The hood over a crane's hoist is held off the hoist's frame by nine equal stays. Design one stay.

- It bridges 313 mm between two parallel faces: a 20 mm thick steel cheek and the hood's 5 mm end plate. Both have an 11 mm hole on the stay's axis.
- The hood weighs about 35 kg and must come off for service without disturbing the stays.
- A fitter may lean on the hood. Allow 500 N across the free end of a single stay.
- The hoist motor and the hood's sheets are close by, so the stay may be no more than 35 mm across.
- Indoors, dry.
- 360 a year are needed.

Leaning decides the diameter. 500 N at 313 mm is 157 Nm at the cheek. Round S355 bar of 25 mm, less its M10 hole, has a section modulus of 1,495 mm³, so it sees 105 MPa. A 16 mm bar would see at least 390 MPa and yield.

The bar is sawn slightly long, faced square at both ends to 313 mm in a lathe, and tapped M10, 22 mm deep, at both ends. A saw alone won't do: a face 0.1 mm out of square across the bar puts the far end 1.3 mm off, and the hood's bolt has only 0.5 mm of play to each side in its hole. Separate threads let the hood's bolts come out while the stay remains screwed to the cheek. The full 25 mm end face seats on the cheek, and this, rather than the screw alone, keeps the stay square.

Both ends are the same, so it cannot be fitted the wrong way round. There is nothing to weld, and at 360 a year a plain bar with two tapped holes is quick to make. It is zinc-plated.

The model, in CadQuery:

```python
"""Hood stay."""

import cadquery as cq

HOIST_Y = -450
HOOD_PLATE_T = 5
HOIST_CHEEK_T = 20
DRUM_LEAD = 11.5
DRUM_TURNS = 33
DRUM_Y = -87
DRUM_L = DRUM_LEAD * DRUM_TURNS
DISC_T = 15
DRUM_GAP = 10
HUB_Y = (DRUM_Y - DISC_T, DRUM_Y + DRUM_L + DISC_T)
HOIST_CHEEK_Y = (HUB_Y[0] - DRUM_GAP - HOIST_CHEEK_T, HUB_Y[1] + DRUM_GAP + HOIST_CHEEK_T)  # outer faces
STAY_D, STAY_L = 25, HOIST_CHEEK_Y[0] - HOIST_Y - HOOD_PLATE_T


def make_hood_stay():
    return (
        cq.Workplane("XY")
        .circle(STAY_D / 2)
        .extrude(STAY_L)
        .faces("<Z")
        .workplane()
        .hole(10, 22)
        .faces(">Z")
        .workplane()
        .hole(10, 22)
    )


result = make_hood_stay()
```
